We need nine of these a year to square up joints in an underwater vehicle's frame. Each sits in the inside corner where two 25.4 mm square T-slot members meet at 90 degrees. The slots run down the middle of each face, 6.5 wide between 2.2 mm lips and 8.2 deep from the face, and take our usual M5 T-nuts. At four of the joints, where a rail hangs under a post, this part is the only connection.

The worst case is a rail snagged while both main thrusters pull. Each joint then sees 40 N along the rail and up to 3.6 N m trying to open or close the corner. Keep within the members' width. It lives in fresh or salt water, and students will move it with a hex key.

The corner moment sets the thickness. A 4 mm leg, 20 wide less its 5.5 hole, has a section modulus of 14.5 x 4² / 6 = 39 mm³, so 3.6 N m gives 93 MPa. 6063-T6 yields at about 170.

That is a standard angle, 25 x 25 x 4, so I saw it to 20 mm lengths and drill one hole in each leg. At 20 wide it stays inside the 25.4 mm face. Nothing needs bending or welding.

The 5.5 mm holes lie 15 from the corner. A 9.5 mm button head then stands 6 clear of the other leg, so a key gets in, and 5 from the leg's end. A 10 mm screw passes the 4 mm leg and reaches 6 into the slot, 2 short of its floor.

The pieces are tumbled to take off the saw's burrs, then anodised all over against salt water.

The model, in CadQuery:

```python
"""Corner bracket."""

import cadquery as cq

ANGLE = 25
ANGLE_WALL = 4
ANGLE_WIDE = 20
ANGLE_HOLE_AT = 15
M5_HOLE = 5.5

bracket = (
    cq.Workplane("XY")
    .polyline([(0, 0), (ANGLE, 0), (ANGLE, ANGLE_WALL), (ANGLE_WALL, ANGLE_WALL), (ANGLE_WALL, ANGLE), (0, ANGLE)])
    .close()
    .extrude(ANGLE_WIDE / 2, both=True)
    .cut(cq.Workplane("XZ", origin=(ANGLE_HOLE_AT, 0, 0)).circle(M5_HOLE / 2).extrude(-ANGLE_WALL))
    .cut(cq.Workplane("YZ", origin=(0, ANGLE_HOLE_AT, 0)).circle(M5_HOLE / 2).extrude(ANGLE_WALL))
)

result = bracket
```
